Star trackers are blinded by dust, so each one on this satellite wears a cover in the hall, and somebody takes it off just before flight.

What the cover meets:
- the baffle's mouth, a bore of 124 mm that is 8 mm deep, with sharp black vanes behind it;
- the mouth's flat rim, 150 mm across.

What it must do:
- stay on by itself while the craft is moved and lifted;
- come off straight, with one gloved hand and no tool;
- neither scratch the painted bore nor suck at the optics when pulled;
- never reach past the 8 mm.

Clean hall, room temperature. Two a year.

A plug of 123.6 mm enters the bore with 0.2 mm a side and stops at 7.8 mm, short of the vanes. A lip of 127.6 mm rests on the rim and sets the depth.

An O-ring with a 2 mm cord holds it. The groove's floor is 120.44 mm across, which leaves 1.78 mm for the cord: 0.22 mm of squeeze, or 11%. With a plain ring that grips too hard. Rubber of 70 Shore, at 5.5 MPa, presses with 1.25 x 0.11^1.5 x 2 x 5.5 = 0.5 N per mm, about 190 N round the bore; dry, at a friction of 0.5 to 1, the pull is 95 to 190 N, too much for gloved fingertips. The ring is therefore bought with a bonded PTFE coating: at a friction of 0.1 to 0.2 the pull is about 20 to 40 N, still ten times the cap's weight of 2 N. Because the ring seals, a 3 mm hole runs right through, or the pull would draw a vacuum on the optics.

The knob is 30 mm across on a 22 mm neck, with 8 mm of height under its edge for fingertips.

Everything is round, so the cap is turned from both faces. Acetal cuts cleanly and is softer than the baffle's metal, so a crooked pull does little harm.

The model, in CadQuery:

```python
"""Tracker cap. Pulled off by its knob before flight; the hole through it lets the air in."""

import cadquery as cq

BAFFLE_MOUTH = 124
CAP_CORD, CAP_SQUEEZE, CAP_GROOVE, CAP_RING_Z = 2, 0.22, 3, -3  # the O-ring that holds the cap, PTFE-coated, since a plain one grips too hard
CAP_KNOB, CAP_NECK, CAP_KNOB_H = 30, 22, 12


def turned(profile):
    """A solid of revolution about z, from (radius, height) points."""
    return cq.Workplane("XZ").polyline(profile).close().revolve(360, (0, 0), (0, 1))


plug, floor, low, high = BAFFLE_MOUTH / 2 - 0.2, BAFFLE_MOUTH / 2 - CAP_CORD + CAP_SQUEEZE, CAP_RING_Z - CAP_GROOVE / 2, CAP_RING_Z + CAP_GROOVE / 2
knob, neck, top = CAP_KNOB / 2, CAP_NECK / 2, 3 + CAP_KNOB_H

result = turned([(1.5, -7.8), (plug - 0.8, -7.8), (plug, -7), (plug, low), (floor, low), (floor, high), (plug, high), (plug, 0), (plug + 2, 0), (plug + 2, 2), (plug + 1, 3),
               (neck, 3), (neck, top - 4), (knob, top - 4), (knob, top - 1), (knob - 1, top), (1.5, top)])
```
